Please design the lid of an electronics box that rides on a welding robot. The box's milled rim is 148 × 154 mm with 10 mm corner radii. It has four M4 threads, at ±65 mm across and ±68 mm up from its centre. A rubber gasket lies on the rim, 6 mm wide along the sides and 1 mm thick, and should end up at about 0.8 mm.

The circuit board inside is mounted on the box, so the lid carries nothing. It faces spatter, grinding dust and splashed water, and the target is IP54. Service staff take it off to reach the plugs. We build 400 a year.

With nothing to carry, the lid only has to press the gasket and keep spatter out. A flat plate is enough, but only on a softer gasket than solid rubber. It is laser-cut from 5052-H32 sheet, tumbled and painted, and needs no tool of its own at 400 a year.

The outline repeats the rim, 148 × 154 mm with 10 mm corners, so no edge sticks out to catch a cable. Four 4.5 mm holes take the M4 screws with 0.25 mm of play all round.

The sheet is 3 mm thick because it must press the gasket between screws that are 130 and 136 mm apart. The middle of each side is still the weak place, as the squeeze is least there. On solid rubber the lid would not seal there: to squeeze it by 0.2 mm takes about 6 N per mm of side, which would bow the sheet by about 2 mm and leave the gasket loose. So the gasket's designer is asked for soft closed-cell sponge rubber, 1.5 mm thick, with a 9 mm hole at each screw that holds an M4 washer, 0.8 mm thick, as a spacer. The washers stop the lid at the 0.8 mm that the brief wants. The sponge takes about 0.6 N per mm, which bows the sheet by about 0.2 mm, so in the middle of each side it is still squeezed from 1.5 to 1.0 mm. A splash test has to show whether four screws are enough.

The model, in build123d:

```python
"""Lid of the electronics box. Its centre is at x = -38, z = 471, with z up; the face at y = 0 lies on the gasket."""

import math
from build123d import *

CLEAR = {3: 3.4, 4: 4.5, 5: 5.5, 6: 6.6, 8: 9, 10: 11, 12: 13.5, 16: 18}
SHEET = 3
BOX_AT = (-38, 471)
BOX_SIZE = (148, 154)
PLANES = {"X": Plane.YZ, "Y": Plane.XZ, "Z": Plane.XY}
CENTRE = (0, 0)
ADD, CUT = Mode.ADD, Mode.SUBTRACT


def point(axis, spot, level):
    """The point at a level along an axis; spot holds the other two coordinates in x, y, z order."""
    values = list(spot)
    values.insert("XYZ".index(axis[-1]), level)
    return Vector(*values)


def corners(half_u, half_v, centre=CENTRE):
    return [(centre[0] + a * half_u, centre[1] + b * half_v) for a, b in ((1, 1), (-1, 1), (-1, -1), (1, -1))]


def joined(bends):
    """A face from corners (one point) and arcs (three points), with straight lines between them."""
    edges = []
    for bend, following in zip(bends, bends[1:] + bends[:1]):
        if len(bend) == 3:
            edges.append(Edge.make_three_point_arc(*bend))
        if (bend[-1] - following[0]).length > 1e-5:
            edges.append(Edge.make_line(bend[-1], following[0]))
    return Face(Wire(edges))


def outline(*points):
    """A polygon; a third number rounds that corner."""
    bends = []
    for k, corner in enumerate(points):
        here = Vector(*corner[:2])
        if len(corner) == 2 or not corner[2]:
            bends.append([here])
            continue
        back, on = ((Vector(*points[j % len(points)][:2]) - here).normalized() for j in (k - 1, k + 1))
        half, radius = math.acos(back.dot(on)) / 2, corner[2]
        leg = radius / math.tan(half)
        bends.append([here + back * leg, here + (back + on).normalized() * (radius / math.sin(half) - radius), here + on * leg])
    return joined(bends)


def panel(width, height, radius=0, centre=CENTRE):
    return outline(*[(*spot, radius) for spot in corners(width / 2, height / 2, centre)])


def disc(diameter, centre=CENTRE):
    return Face(Wire.make_circle(diameter / 2, Plane((*centre, 0))))


def laid(axis, sketch, level):
    return Pos(point(axis, CENTRE, level)) * (PLANES[axis[-1]] * sketch)


def prism(axis, sketch, start, end, mode=ADD):
    """Extrudes a sketch between two levels of an axis."""
    return extrude(laid(axis, sketch, start), abs(end - start), dir=point(axis, CENTRE, end - start).normalized(), mode=mode)


def rod(axis, spots, diameter, start, end, mode=ADD):
    faces = [laid(axis, disc(diameter, spot), start) for spot in spots]
    return extrude(faces, abs(end - start), dir=point(axis, CENTRE, end - start).normalized(), mode=mode)


BOX_SCREWS = corners(BOX_SIZE[0] / 2 - 9, BOX_SIZE[1] / 2 - 9, BOX_AT)

with BuildPart() as lid:
    prism("Y", panel(*BOX_SIZE, 10, BOX_AT), 0, SHEET)
    rod("Y", BOX_SCREWS, CLEAR[4], 0, SHEET, CUT)

result = lid.part
```
